In a robot joint, the outer race of the main bearing is clamped between an aluminium front ring and a steel ring gear. This part fills the gap between race and gear and sets the clamping force.

- Gap: 1.0 mm nominal, varying by up to 0.08 mm either way between units.
- Race: its flat rear face runs from 68 to 75.4 mm diameter.
- Gear: its front face is solid from 75.5 to 85.5 mm diameter; inside that are tooth ends.
- Turning parts inside: up to 67 mm diameter.
- Surrounding bore: 81.2 mm.
- The front ring acts as a spring of about 240 kN per mm. The clamp should be near 12 kN cold; the screws give 14 kN in all.
- 5,000 joints a year, one in each.

A clamp of 12 kN on a 240 kN/mm spring needs 12/240 = 0.05 mm of squeeze. The middle thickness is therefore 1.05 mm. One size can't serve gaps that vary by more than the squeeze itself, so the part comes in nine thicknesses, 0.02 mm apart, and is picked for each unit.

It is blanked from hardened spring steel strip and ground on both faces, since thickness is what matters. The 70 mm bore stands 1.5 mm clear of the turning parts and still covers most of the race's face. There the pressure is 12,000 N / 616 mm² = 19 MPa. The 81 mm outside reaches 2.75 mm past the gear's tooth roots onto its solid rim, and drops into the surrounding bore with 0.1 mm to spare all round.

The part in build123d (millimetres):

```python
"""Bearing shim."""

from build123d import *

SHIM_GAP = 1
NIP = 0.05
SHIM_OD = 81
SHIM_T = SHIM_GAP + NIP
OUTER_SHOULDER_D = 70


def ring_section(bore, outside, length, edge=0):
    with BuildSketch(Plane.XZ) as sketch:
        with Locations(((bore + outside) / 4, length / 2)):
            Rectangle((outside - bore) / 2, length)
        if edge:
            chamfer(sketch.vertices(), edge)
    return sketch.sketch


bore = OUTER_SHOULDER_D
outside = SHIM_OD
length = SHIM_T
edge = 0

with BuildPart() as ring:
    revolve(ring_section(bore, outside, length, edge), Axis.Z)

result = ring.part
```
